A plastic servo horn is held on its shaft by one small screw. Under steady clamping the plastic would creep and the screw would loosen, so a separate ring has to take the clamp force straight from the screw's head to the shaft's tip.

The screw is M1.6 with a 3 mm head, flat underneath, tightened to about 50 N. The shaft ends in a spline, 3.9 mm across its teeth and 3.4 mm at their roots, which fits a socket in the horn. The tip is flat out to 3.2 mm across, with the tapped hole in its middle. Head and tip are to be 0.8 mm apart. The ring lives inside the horn's hub, 5.7 mm across, and must not drop out when the horn is off the shaft. It is exposed to damp air. 30,000 a year.

The ring works in compression and sits in damp air, so it is 304 stainless, upset from wire and pierced; at 30,000 a year that wastes little metal on so small a piece.

It is 0.8 mm thick, the distance asked for, and 4.1 mm across, wider than the 3.9 mm spline, so the plastic round the socket overlaps its rim by about 0.1 mm at the spline's teeth and 0.35 mm between them. That keeps the ring from falling out toward the shaft. The rim has a 0.25 mm bevel on the screw's side. Plastic moulded over the bevel keeps the ring from falling out that way.

The hole is 2.6 mm, opened to 2.9 mm on the shaft's side. That makes the contacts narrow: 0.2 mm under the head and 0.15 mm on the tip. At 50 N they see about 28 and 35 MPa, which the steel carries easily, but head, ring and shaft must stay well centred. This is the dimension to watch at the first samples.

CAD program (FreeCAD, mm):

```python
"""Horn seat. The horn is moulded round it, and the horn screw clamps it on the spline's tip."""

import FreeCAD as App
import Part
from FreeCAD import Vector

HORN_H = 2.8
SOCKET_DEPTH = 2
HORN_HOLE_D, HORN_SINK_D = 2.6, 2.9
SEAT_D, SEAT_KEY = 4.1, 0.25  # the steel floor of the socket, and the chamfer under which the plastic grips it


def seat(d, mouth, floor, lead_in):
    """Round seat from Z = mouth down to Z = floor, with a lead-in."""
    hole = Part.makeCylinder(d / 2, mouth - floor, Vector(0, 0, floor))
    sink = Part.makeCone(d / 2, d / 2 + lead_in, lead_in, Vector(0, 0, mouth - lead_in))
    return hole, sink


def edges_at(part, z):
    return [e for e in part.Edges if abs(e.BoundBox.ZMin - z) + abs(e.BoundBox.ZMax - z) < 1e-3]


floor = HORN_H - SOCKET_DEPTH
ring = Part.makeCylinder(SEAT_D / 2, floor)
ring = ring.makeChamfer(SEAT_KEY, edges_at(ring, 0))
for tool in seat(HORN_HOLE_D, floor, 0, (HORN_SINK_D - HORN_HOLE_D) / 2):
    ring = ring.cut(tool)

result = ring
Part.show(result)
```
